This is the part of a cleaning robot that wipes the floor. Sizes are in mm, from the robot's centre, y toward its tail.
- It is carried by a flat plate, 4 above the floor. The plate is a segment of a circle of 168 radius, cut off at y 99, with its two front corners rounded by 4.
- A ramp on the plate ends at y 97.8 and reaches lower than the plate's face; this part must stay behind it.
- The robot's tail has a radius of 171, and nothing may stick out beyond it.
- Water drips on it from above at two points, 45 to each side at y 115.5, and has to spread.
- Owners pull it off, wash it by machine and put it back without tools.
- The first one comes with the robot: 30,000 a year, and spares.

A pad that is washed often and sold as a spare should be as plain as possible, so this is one flat piece of microfibre cloth, die-cut, with no hem or pocket. The cloth draws the water sideways from the two drip points. Hook tape on the plate grips it, so it peels off by hand.

Its outline follows the plate and stands 1 mm beyond it all round, so that a pad put back slightly askew still covers the plate. That gives a radius of 169 mm, still 2 mm inside the tail, and a front edge at 98 mm, just behind the ramp. The two front corners are rounded by 5 mm, as sharp ones would fray and lift first.

Pressed on the floor it is 4 mm thick, which fills the gap under the plate. It wipes a strip about 265 mm wide.

The part in CadQuery (millimetres):

```python
"""Mop pad."""

import cadquery as cq

MOP_FRONT, MOP_R, MOP_T = 98, 169, 4  # the pad's pile is drawn pressed to the floor

front = (
    cq.Workplane("XY")
    .box(400, 200 - MOP_FRONT, MOP_T, centered=(True, False, False))
    .translate((0, MOP_FRONT, 0))
)

result = (
    cq.Workplane("XY")
    .circle(MOP_R)
    .extrude(MOP_T)
    .intersect(front)
    .edges("|Z")
    .fillet(5)
)
```
